On each side of a quadcopter a long upright brace joins the front and rear motor plates. Its middle needs steadying from the central plate. This strut does that; 100 are needed a year.

All sizes in mm, from the craft's centreline and the central plate's underside:
- Central plate, 2 thick: slot 7 × 2.2 at 33.2, lying along the strut, with an M2 × 6 screw from above.
- Side brace, 2 thick: inner face at 78, upright slot 7 × 2.2 centred at height -0.25, with an M2 × 6 screw from outside.
- Propellers pass in front and behind, leaving a lane 35 wide.
- Load: 25 N of push or pull along the strut.

The two joints lie at right angles: one has its tabs pointing up, the other outward. Cutting both into the edge of one flat plate avoids a bracket or a bend. A laser cuts it from 2 mm 7075-T6, and it is anodised black.

Between the joints the strut is only 3 mm deep. Over a free length of about 45 mm, that strip buckles near 690 N, far above 25 N, so more depth would only add mass.

At the inner end it deepens to 6 mm, which gives room for the nut's window and the screw's tip. At the outer end it flares to a foot 9.2 mm high. The foot stands flat on the side brace above and below the screw and so keeps the brace from rocking. Standing on edge, the strut takes 2 mm of the 35 mm lane.

The part in CadQuery (millimetres):

```python
"""Lateral strut. x runs outward from the craft's centreline and y upward from the ground; the underside of the central plate, here called the battery plate, is at y = 28.75."""

import cadquery as cq

MOUNT_GAP = 38.5  # front motor seat up to rear motor seat
PLATE = 2
BRACE_DEPTH = 6  # an upright plate at a joint
FOOT = 3.5  # under each front long diagonal; the craft stands on these two and on the rear standoffs' screws
FRONT_UNDER = FOOT + BRACE_DEPTH
FRONT_TOP = FRONT_UNDER + PLATE
PROP_LEVEL = FRONT_TOP + MOUNT_GAP / 2
DECK_TOP = PROP_LEVEL  # the battery plate
DECK_UNDER = DECK_TOP - PLATE
SIDE_X = 79
EAR_JOINT, STRUT_Z, STRUT_DEPTH = 33.2, 28.5, 3
TAB_SPAN, TAB_SUNK, TAB_LEAD_IN = 6.8, 0.2, 0.4  # the tabs end under the flat plate's face, so the screw's head bears on that
NUT_NECK, NUT_WINDOW, NUT_CORNER = 1.8, (4.1, 1.8), 0.1  # takes an ISO 4032 M2 nut, which bears over its whole width
JOINT_SCREW, TIP_ROOM = 6, 0.3  # tightened to 0.25 N m
SHOULDER = 4.6  # screw axis to the end of an upright plate
M2_CLEAR = 2.2


def outline(corners):
    """A plate with a closed outline through corners (x, y, radius)."""
    plate = cq.Workplane("XY").polyline([corner[:2] for corner in corners]).close().extrude(PLATE / 2, both=True)
    for x, y, radius in corners:
        plate = plate.edges("|Z").edges(cq.selectors.NearestToPointSelector((x, y, 0))).fillet(radius)
    return plate


def tab_pair(sheet):
    """Two tabs that stand on y = 0 and enter a sheet so thick."""
    top = sheet - TAB_SUNK
    return (
        cq.Workplane("XY")
        .box(TAB_SPAN, top + 1, PLATE)
        .edges("|Z and >Y")
        .fillet(TAB_LEAD_IN)
        .translate((0, (top - 1) / 2, 0))
    )


def nut_window(sheet):
    """What the screw and the nut take out of an upright plate."""
    screw = (
        cq.Workplane("XY")
        .box(M2_CLEAR, 2 * (JOINT_SCREW + TIP_ROOM), 2 * PLATE)
        .edges("|Z")
        .fillet(0.4)
        .translate((0, sheet, 0))
    )
    nut = (
        cq.Workplane("XY")
        .box(*NUT_WINDOW, 2 * PLATE)
        .edges("|Z")
        .fillet(NUT_CORNER)
        .translate((0, -NUT_NECK - NUT_WINDOW[1] / 2, 0))
    )
    return screw.union(nut)


def upright(corners, joints):
    """An on-edge plate. joints: (along, height, turn), where turn 0 has its tabs up."""
    plate = outline(corners)
    for s, z, turn in joints:
        tabs, window = (
            tool.rotate((0, 0, 0), (0, 0, 1), turn).translate((s, z, 0))
            for tool in (tab_pair(PLATE), nut_window(PLATE))
        )
        plate = plate.union(tabs).cut(window)
    return plate


KEEL = DECK_UNDER - BRACE_DEPTH  # lower edge of what hangs under the battery plate
JOINTS = [(EAR_JOINT, DECK_UNDER, 0), (SIDE_X - PLATE / 2, STRUT_Z, -90)]

start, foot, lower = EAR_JOINT - SHOULDER, SIDE_X - PLATE / 2, DECK_UNDER - STRUT_DEPTH

result = upright(
    [
        (start, DECK_UNDER, 0.3),
        (foot - 12, DECK_UNDER, 8),
        (foot - 5, STRUT_Z + SHOULDER, 4),
        (foot, STRUT_Z + SHOULDER, 0.3),
        (foot, STRUT_Z - SHOULDER, 0.3),
        (foot - 4, STRUT_Z - SHOULDER, 4),
        (foot - 9, lower, 8),
        (EAR_JOINT + 8, lower, 6),
        (EAR_JOINT + 3, KEEL, 4),
        (start, KEEL, 2),
    ],
    JOINTS,
)
```
